The upper bearing of a helicopter's rotor mast, 52 mm across and 15 mm wide, has to be held between two side plates whose inner faces are 164 mm apart. Heights count from the tops of two tapped M5 posts, which stand 56 mm ahead of the mast axis and 47 mm to either side: the bearing spans 2 to 17 mm, and each side plate offers two M5 screws 11 mm before and behind the axis and a slip-fit hole on it for a 4 mm dowel, all at 8.5 mm. With the rotor tilted 10° the bearing takes about 210 N sideways in any direction; control rods up to 9 mm thick pass 35 mm behind the axis, 53 to 61 mm out, and 70 mm ahead of it, up to 8 mm off the centreline. The yearly need is 24.

This piece sets the mast upright, so the bearing seat and dowel holes matter most. I mill it from 6061-T6 plate, bore the seat, and make the edge holes in a jig.

The plate is 17 mm thick: a 15 mm seat and a 2 mm lip under the outer ring. The seat is 52.04 mm, for retaining compound, so no press load distorts the ring. A 66 mm disc leaves 7 mm of metal round it.

A 36 mm wide bar runs to the side plates, and its rear edge stays more than 12 mm clear of the rear rods. Two ears, 16 mm wide, reach forward over the posts and leave the centre open for the front rod. The posts take the load across the frame, since the side plates are stiff only in their own plane.

Two windows lighten the bar and leave 18 mm at each end for the M5 threads.

The part in CadQuery (millimetres):

```python
"""Mast plate. Carries the upper mast bearing. Its x runs across the frame, and its ears reach forward, toward -y, over the two posts, whose tops are at z = 0."""

import cadquery as cq

SIDES = (1, -1)
PITCH = {3: 0.5, 4: 0.7, 5: 0.8, 6: 1, 8: 1.25, 10: 1.5}
CLEAR = {3: 3.4, 4: 4.5, 5: 5.5, 6: 6.6, 8: 9, 10: 11}
BEARINGS = {"6205": (25, 52, 15), "6204": (20, 47, 14), "6004": (20, 42, 12), "3204": (20, 47, 20.6), "3811": (55, 72, 13),
            "NA4903": (17, 30, 14), "6902": (15, 28, 7), "6901": (12, 24, 6), "6803": (17, 26, 5), "688": (8, 16, 5)}
BONDED, DOWEL_GRIP = 0.04, 0.02  # the play of a ring that is set in retaining compound, and how far a hole is under its m6 dowel
DOWEL = (4, 12)
FRAME_Y, PLATE_T = 82, 3
CASE_LUG_X = 56
MAST_PLATE_T = 17
MAST_PLATE_BOLT = 11
WEB_TOP_Y = 47

ear_length = CASE_LUG_X + 7
ears = (
    cq.Workplane("XY")
    .pushPoints([(side * WEB_TOP_Y, -ear_length / 2) for side in SIDES])
    .rect(16, ear_length)
    .extrude(MAST_PLATE_T)
)
windows = (
    cq.Workplane("XY")
    .pushPoints([(side * 51, 1) for side in SIDES])
    .rect(26, 20)
    .extrude(MAST_PLATE_T)
    .edges("|Z")
    .fillet(7)
)

part = (
    cq.Workplane("XY")
    .circle(33)
    .extrude(MAST_PLATE_T)
    .union(cq.Workplane("XY").rect(2 * FRAME_Y, 36).extrude(MAST_PLATE_T))
    .union(ears)
)

# Rounds the inside corners for the cutter, and the outside ones.
part = part.edges("|Z").edges("not (<X or >X or <Y)").fillet(6.5)
part = part.edges("|Z").edges("<X or >X or <Y").fillet(2)
part = part.cut(windows)

# The bearing's seat, with a chamfered mouth
part = (
    part.faces(">Z")
    .workplane(origin=(0, 0, MAST_PLATE_T))
    .cboreHole(45, BEARINGS["6205"][1] + BONDED, BEARINGS["6205"][2])
)
part = part.faces(">Z").edges(cq.selectors.RadiusNthSelector(-2)).chamfer(0.5)

part = (
    part.faces(">Z")
    .workplane(origin=(0, 0, MAST_PLATE_T))
    .pushPoints([(side * WEB_TOP_Y, -CASE_LUG_X) for side in SIDES])
    .hole(CLEAR[5])
)

# Threads in both edges, with the tap drill three pitches deeper, and the dowel holes beside them
size, depth = 5, 12
bolts = [(side * MAST_PLATE_BOLT, 0) for side in SIDES]
for side, face in zip(SIDES, (">X", "<X")):
    part = (
        part.faces(face)
        .workplane(origin=(side * FRAME_Y, 0, MAST_PLATE_T / 2))
        .pushPoints(bolts)
        .hole(size, depth)
        .pushPoints(bolts)
        .hole(round(size - PITCH[size], 1), depth + 3 * PITCH[size])
        .pushPoints([(0, 0)])
        .hole(DOWEL[0] - DOWEL_GRIP, DOWEL[1] - PLATE_T + 2)
    )

result = part
```
